Each trolley of our overhead rail system hangs from two wheels, one on either side of a 10 mm steel plate. Your part joins them. It stays still while the wheels turn.

Measure from the middle of the plate. The wheels run on 6000 ball bearings, with a 10 mm bore and 8 mm width. Each inner ring's near face is 17 mm out. The tread is centred on the bearing and carries up to 1.1 kN. The plate will be bored to suit you, and the joint must not loosen or turn. Neither bearing may creep off its end.

The rail's inner walls are 36.5 mm either side of the middle. Dry paint dust gets in. Yearly need: 1,200.

C45 bar is turned in two set-ups, then ground where it fits and blackened. The middle is 14.03 mm in diameter, pressed into a 14 mm hole, so the plate needs no key or screw. Its ends form the shoulders 17 mm out, against which the bearings sit.

The journals are 10.01 mm, a light press in the inner rings. A groove beyond each bearing takes a standard 10 mm circlip. Each journal is 11 mm long, which leaves metal outside the groove and makes the axle 56 mm overall. Its ends are 8.5 mm clear of the rail's walls.

Bending is greatest at the plate's face, 16 mm from the wheel's load: 1,100 × 16/(π × 14³/32) = 65 MPa. At the bearing shoulder it is 45 MPa. Small chamfers lead the press fits in.

CAD program (FreeCAD, mm):

```python
"""Axle."""

import FreeCAD as App
import Part
from FreeCAD import Vector

AXLE_D = 14
AXLE_SHOULDER = 17
JOURNAL_D = 10.01
JOURNAL_L = 11
CLIP_AT = 8.05
CLIP_D = 9.6
CLIP_W = 1.1
PRESS = 0.03


def turned(profile):
    """A round piece from its (radius, z) corners."""
    points = [Vector(x, 0, z) for x, z in profile]
    face = Part.Face(Part.makePolygon(points + points[:1]))
    return face.revolve(Vector(0, 0, 0), Vector(0, 0, 1), 360)


def journal(shoulder):
    """A bearing seat with its circlip groove, from a shoulder to the axis."""
    r, groove, end = JOURNAL_D / 2, shoulder + CLIP_AT, shoulder + JOURNAL_L
    return [(r, shoulder), (r, groove), (CLIP_D / 2, groove), (CLIP_D / 2, groove + CLIP_W), (r, groove + CLIP_W), (r, end - 0.5), (r - 0.5, end), (0, end)]


r = (AXLE_D + PRESS) / 2
half = [(r, AXLE_SHOULDER - 0.5), (r - 0.5, AXLE_SHOULDER), *journal(AXLE_SHOULDER)]

result = turned([(x, -z) for x, z in half[::-1]] + half)
Part.show(result)
```
